Six M3 screws on a 17 mm circle, with 5.5 mm heads and tightened to 2 N m, hold the thin steel cup of a strain wave gear to its hub by friction, over a diamond-coated shim that trebles the grip, against 28 N m at peak. Something must spread their pull over the cup's boss, which is 23 mm outside and 11 mm inside; the arm has three such joints, so 600 a year are wanted.

Each screw pulls with about 2 / (0.2 × 0.003) = 3.3 kN. The heads alone would press on six separate spots with 3 mm between them, and the joint lives by even friction. A flat ring under all six bridges those gaps.

It copies the boss: Ø23 outside, Ø11 inside, with six 3.4 mm holes on the 17 mm circle. The heads then lie wholly on it, and 1.3 mm of metal is left on both sides of each hole. At 20 kN in all over 266 mm² the ring presses on the boss with 75 MPa, which stainless 304 bears easily. A thickness of 1.5 mm is stiff enough over such short gaps and costs the screws little of their reach. As a plain flat shape it is laser-cut from sheet.

The part in FreeCAD (millimetres):

```python
"""Small clamp ring."""

import math

import FreeCAD as App
import Part
from FreeCAD import Vector

CLEAR = {2.5: 2.9, 3: 3.4, 4: 4.5, 6: 6.6}
SHEET_T = 1.5  # clamp ring and brake star
GEAR_SCREW = 3  # class 12.9, tightened to 2 N m in the hub; to 1.5 N m in the casting, where 8 of thread bear 4.3 kN against 2.5 to 3.3


class Small:
    boss_d, boss_bore, cup_pcd, cup_count = 23, 11, 17, 6


SMALL = Small()


def disc(d, centre=Vector(0, 0, 0)):
    return Part.Face(Part.Wire(Part.makeCircle(d / 2, centre)))


def boss_sketch(j):
    """The face of the flexspline's boss."""
    holes = [disc(j.boss_bore)]
    for k in range(j.cup_count):
        angle = 2 * math.pi * k / j.cup_count
        centre = Vector(j.cup_pcd / 2 * math.cos(angle), j.cup_pcd / 2 * math.sin(angle), 0)
        holes.append(disc(CLEAR[GEAR_SCREW], centre))
    return disc(j.boss_d).cut(holes).Faces[0]


j = SMALL

result = boss_sketch(j).extrude(Vector(0, 0, SHEET_T))
Part.show(result)
```
